A laser cutter's work lies on 41 slats, whose ends rest on two members along the front and rear of a lifting bed, 600 members a year. Taking the middle of the bed at the slats' underside as datum, three cross tubes 40 mm wide, at 0 and 730 mm to either side, end 410 mm from the middle against this member, and a flat comb that spaces the slats is welded to its outer side at 450 mm. The bed hangs from its two outer cross tubes, each member carries half of 50 kg of work and 11 kg of slats, about 300 N spread along it, and at the lowest position a hopper leaves 73 mm below the slats' underside.

Sag matters here more than strength, because the slats follow this member and the laser's focus is set once for the whole sheet. A closed steel tube is stiff for its weight and offers flat faces to slats, comb and cross tubes. It is standard 40 x 60 x 2 mm S235 tube, sawn square and welded, with no holes.

The 40 mm width fills the space between the cross tubes' ends and the comb. The length of 1,500 mm brings its ends flush with the outer cross tubes.

The 60 mm side stands upright. With its own 4.4 kg the tube carries about 343 N between the outer cross tubes, and sags 5 × 343 × 1,460³ / (384 × 210,000 × 187,000) = 0.35 mm. A 40 x 40 mm tube of the same wall would sag 2.6 times as much. At 60 mm deep it still clears the hopper by 13 mm.

The model, in build123d:

```python
"""Bed long tube. Its origin is the tube's own middle, 430 mm to the front or rear of the brief's datum and 30 mm below it."""

from functools import cache
from build123d import *

RIGHT = (1, 0, 0)
BACK = (0, 1, 0)
UP = (0, 0, 1)
CENTRE = [(0, 0)]
TUBE = 40
BED_W = 1500
BED_TUBE_H = 60


def rects(width, height, spots=CENTRE, radius=0):
    with BuildSketch() as sketch:
        with Locations(*spots):
            if radius:
                RectangleRounded(width, height, radius)
            else:
                Rectangle(width, height)
    return sketch.sketch


def pad(sketch, start, end, axis="Z", mode=Mode.ADD):
    """Extrudes a sketch from start to end. Its coordinates are x, y along Z; y, z along X; x, z along Y."""
    plane, way = {"X": (Plane.YZ.offset(start), RIGHT), "Y": (Plane.XZ.offset(-start), BACK), "Z": (Plane.XY.offset(start), UP)}[axis]
    extrude(plane * sketch, amount=end - start, dir=way, mode=mode)


def cut(sketch, start, end, axis="Z"):
    pad(sketch, start, end, axis, Mode.SUBTRACT)


def box_tube(length, axis, width=TUBE, height=TUBE, wall=2):
    pad(rects(width, height, radius=1.5 * wall), -length / 2, length / 2, axis)
    cut(rects(width - 2 * wall, height - 2 * wall, radius=wall / 2), -length / 2, length / 2, axis)


@cache
def make_bed_long_tube():
    with BuildPart() as part:
        box_tube(BED_W, "X", height=BED_TUBE_H)
    return part.part


result = make_bed_long_tube()
```
